A port bar, 12 deep and 13 high, stands in front of an autosampler's housing on two of these parts. Customers move it between two heights by hand. Dimensions in mm, from the housing's front and the lower of two M4 nuts in it.

- The nuts are 27 apart, one above the other, clinched into 1.5 sheet, and stand 2 behind it. The screws are M4 × 14.
- The bar's middle stands 13.5 or 40.5 above the lower nut. An M4 × 20 knurled screw holds each end.
- A rinse well 9 deep hangs behind the bar and must not touch the housing.
- The nearest tubes come to 26.2 from the housing; the bar must clear them.
- The probe's guide passes 56 above the lower nut.
- The probe pushes down on the bar with 12.5 N.
- Splashes of solvent. 800 a year.

Depth is squeezed from both sides: the well needs more than 9 mm, and the tubes allow 26.2 − 12 = 14.2 mm. At 13 mm the well clears the housing by 4 mm and the bar clears the tubes by 1.2 mm.

Four holes alternate along the height, 13.5 mm apart. Two take the part's own screws and two are tapped M4 for the bar, so neither bar position covers a mounting screw. Counterbores 3 mm deep leave 10 mm under the heads, and an M4 × 14 then reaches through sheet and nut.

The block is 13.5 mm wide and 55 mm high. Its top lies 48 mm above the lower nut, 8 mm under the guide. The push of 12.5 N, 19 mm out, loads the screws with only 12.5 × 19 / 27 = 8.8 N.

It is milled from 6061-T6 in two set-ups and anodised against splashes.

The part in CadQuery (millimetres):

```python
"""Standoff. Two holes for its own screws, and two heights for the port bar.
z = 0 is the block's foot, 7 below the lower nut; y = 0 is the housing's front, and the block stands toward -y."""

import cadquery as cq

STANDOFF_SIZE = (13.5, 13, 55)
STANDOFF_FIRST, STANDOFF_PITCH = 7, 13.5
CLEAR = {2.5: 2.9, 3: 3.4, 4: 4.5, 5: 5.5}

w, d, h = STANDOFF_SIZE
z = [STANDOFF_FIRST + k * STANDOFF_PITCH for k in range(4)]

result = (
    cq.Workplane("XZ")
    .center(0, h / 2)
    .rect(w, h)
    .extrude(d)
    .edges("|Y")
    .fillet(0.8)
    .faces("<Y")
    .workplane(origin=(0, 0, 0))
    .pushPoints([(0, a) for a in z[::2]])
    .cboreHole(CLEAR[4], 8.5, 3)
    .pushPoints([(0, a) for a in z[1::2]])
    .hole(4)
)
```
